The side beams of a crane trolley are open at both ends, just beyond the wheels. Each end needs a cover that also pushes loose objects off the rail and carries a rubber buffer. Heights are from the rail's head.

- The beam is 200 mm wide, from 40 to 390 mm high, with 12 mm walls. Below about 183 mm its end is cut away for the wheel.
- Tapped M12 holes in the beam: ±75.5 mm from the centreline, at heights 219 and 319.
- The rail's head is 65 mm wide. Rail clips beside it rise to 39 mm below its top.
- Buffer: 100 mm across, M12 stud 16 mm long, centred at height 290. Impact about 10 kN.
- A fitter must be able to take the wheel out this way.
- 80 pieces a year.

One flat plate can do all three jobs. It is cut from 16 mm S355, 200 mm wide like the beam, and reaches from the beam's top down to 25 mm below the rail's head.

A notch 105 mm wide straddles the rail, with 20 mm clear on each side and 8 mm above. The notch's upper edge pushes objects off the rail's head. The two legs push away what lies beside it, and still pass 14 mm over the clips.

The buffer screws into a tapped M12 hole, and the 16 mm thickness takes its whole stud. Between the beam's walls, 10 kN bends the plate by 10 × 188 / 4 = 470 N m. If only 100 mm of its height helped, less the hole, that would be about 125 MPa.

Four 13.5 mm holes match the beam's threads. With those screws out the plate comes away, buffer and all, and once its axle is out the wheel can roll out.

CAD program (CadQuery, mm):

```python
"""Trolley sweep. It lies flat on z = 0, and y is the height over the rail's head."""

import cadquery as cq

CLEAR = {3: 3.2, 6: 6.6, 8: 9, 10: 11, 12: 13.5, 16: 17.5, 20: 22, 24: 26}
RAIL_HEAD = 65  # DIN 536
SIDE = dict(depth=350, width=200, t=12, low=40, sweep=25)
SWEEP_T = 16
CLEAT = dict(width=25, length=150, screws=(25, 125), under=46)  # a sweep is screwed to two, and comes off to let the wheel roll out
BUFFER_Z = 290
SIDES = (-1, 1)


def both_ways(half):
    """An outline from its right half."""
    return [*half, *[(-x, y) for x, y in reversed(half)]]


def cleat_places():
    """Across the beam and over the rail: the lower ends of the two cleats."""
    x = SIDE["width"] / 2 - SIDE["t"] - CLEAT["width"] / 2
    y = SIDE["low"] + SIDE["depth"] - CLEAT["under"] - CLEAT["length"]
    return [(s * x, y) for s in SIDES]


def sweep_screws():
    return [(x, z + up) for x, z in cleat_places() for up in CLEAT["screws"]]


thread = 12
z = BUFFER_Z

gap = RAIL_HEAD / 2 + 20
edge, top = SIDE["width"] / 2, SIDE["low"] + SIDE["depth"]

result = (
    cq.Workplane("XY")
    .polyline(both_ways([(gap, 8), (gap, -SIDE["sweep"]), (edge, -SIDE["sweep"]), (edge, top)]))
    .close()
    .extrude(SWEEP_T)
    .faces(">Z")
    .workplane(origin=(0, 0, 0))
    .tag("top")
    .pushPoints([(0, z)])
    .hole(thread)
    .workplaneFromTagged("top")
    .pushPoints(sweep_screws())
    .hole(CLEAR[12])
)
```
